We need one half of an aileron's shell, split on the aileron's own chord plane; a second half closes it. Take the hinge line at the bay's inboard end as datum, x aft and y along the hinge.

The bay is 466 mm long, and a bush flange stands 1 mm into it at each end. To match the wing, the aileron is 10.3 mm thick either side of the hinge line inboard and 7.7 mm outboard. Its trailing edge lies at x = 82 and 58. Inside are three ribs on a 4 mm rod. A fixed hinge arm, 3 mm wide and 3.5 mm high, enters from the front at y = 230 and locates the aileron endwise. Travel is 20 degrees each way.

The servo's horn is bonded on near y = 220 and can bring 2 N m. Outdoors, up to 30 K above workshop temperature. 120 a year, for left and right wings.

A light closed shell is enough here. At the narrow end the middle line of its wall encloses some 530 mm2, so 2 N m gives 2,000 / (2 x 530 x 0.8) = 2.4 MPa in a 0.8 mm wall. I vacuum-form that in ASA.

The section is symmetric: a round nose about the hinge line, then a straight taper to a trailing edge 0.8 mm thick on each side. Left and right ailerons can then use the same half, and one tool makes all 120. The round nose also keeps its gap to the wing constant as the aileron turns.

The shell ends 2.5 mm short of the bay at each end. Past the bush flange that leaves 1.5 mm, and 30 K lengthens each side of the middle hinge by about 0.7 mm.

A slot 8 mm wide is routed in the nose at y = 230. It runs back to 5 mm ahead of the hinge line, so the arm stays clear over the full travel.

The model, in CadQuery:

```python
"""Aileron skin A."""

import math
import cadquery as cq

SEAM = 0.09
WING_FOIL = (0.117, 0.034, 1.0)  # thickness, camber, half the blunt trailing edge
ROOT_CHORD, TIP_CHORD, TIP_SWEEP = 345, 195, 86
KINK_Y = 750
TIP_Y = 2005
AILERON_Y = (1401, 1867)
AILERON_X = 230
AILERON_COVE = 5.5
AILERON_SERVO = 220
SURFACE_SKIN = 0.8
SURFACE_TAIL = 0.8
SURFACE_GAP = 2.5
LUG_SLOT = 8


def foil_z(share, chord, side, foil):
    """Height of a four-digit aerofoil's upper (1) or lower (-1) face over its chord line."""
    thick, camber, tail, crest = *foil, 0.42
    mean = camber * (1 - ((share - crest) / (crest if share < crest else 1 - crest)) ** 2)
    half = 5 * thick * (0.2969 * share ** 0.5 - 0.126 * share - 0.3516 * share ** 2 + 0.2843 * share ** 3 - 0.1036 * share ** 4)
    return chord * (mean + side * half) + side * tail * share


def wing_plan(y):
    """Leading edge and chord at y."""
    share = max(abs(y) - KINK_Y, 0) / (TIP_Y - KINK_Y)
    return TIP_SWEEP * share, ROOT_CHORD + (TIP_CHORD - ROOT_CHORD) * share


def face_z(x, y, side):
    edge, chord = wing_plan(y)
    return foil_z((x - edge) / chord, chord, side, WING_FOIL)


SKIRT = 6  # how far a shell's room runs on past its rim
AILERON_L = AILERON_Y[1] - AILERON_Y[0]
LUG_Y = AILERON_SERVO + 10  # the middle hinge lies beside a rib


def surface_size(y):
    """Nose radius and chord of the moving surface at y."""
    x, y = AILERON_X, y + AILERON_Y[0]
    return (face_z(x, y, 1) - face_z(x, y, -1)) / 2, sum(wing_plan(y)) - x


def surface_wire(y, inset=0.0, skirt=0.0):
    r, chord = surface_size(y)
    slope = math.asin((r - SURFACE_TAIL) / chord)
    r, back = r - inset, chord - inset
    rim = [(back + skirt * 0.06, -skirt), (-r - skirt * 0.06, -skirt)] if skirt else [(back, 0)]
    return (
        cq.Workplane("XZ", origin=(0, y, 0))
        .moveTo(-r, 0)
        .threePointArc((-r * math.sqrt(0.5), r * math.sqrt(0.5)), (r * math.sin(slope), r * math.cos(slope)))
        .lineTo(back, SURFACE_TAIL - inset)
        .polyline(rim, includeCurrent=True)
        .close()
        .val()
    )


def surface_body(inset=0.0, skirt=SKIRT):
    wires = [surface_wire(y, inset, skirt) for y in (0, AILERON_L)]
    return cq.Workplane(obj=cq.Solid.makeLoft(wires, True))


keep = (
    cq.Workplane("XY")
    .box(1700, AILERON_L - 2 * (SURFACE_GAP + SEAM), 50 - SEAM, centered=False)
    .translate((-200, SURFACE_GAP + SEAM, SEAM))
)

# slot for the middle hinge
slot = (
    cq.Workplane("XY")
    .center(0.5 - AILERON_COVE - 10, LUG_Y)
    .rect(20, LUG_SLOT)
    .extrude(60, both=True)
    .edges("|Z")
    .fillet(2)
)

result = surface_body(skirt=0).intersect(keep).cut(surface_body(SURFACE_SKIN)).cut(slot)
```
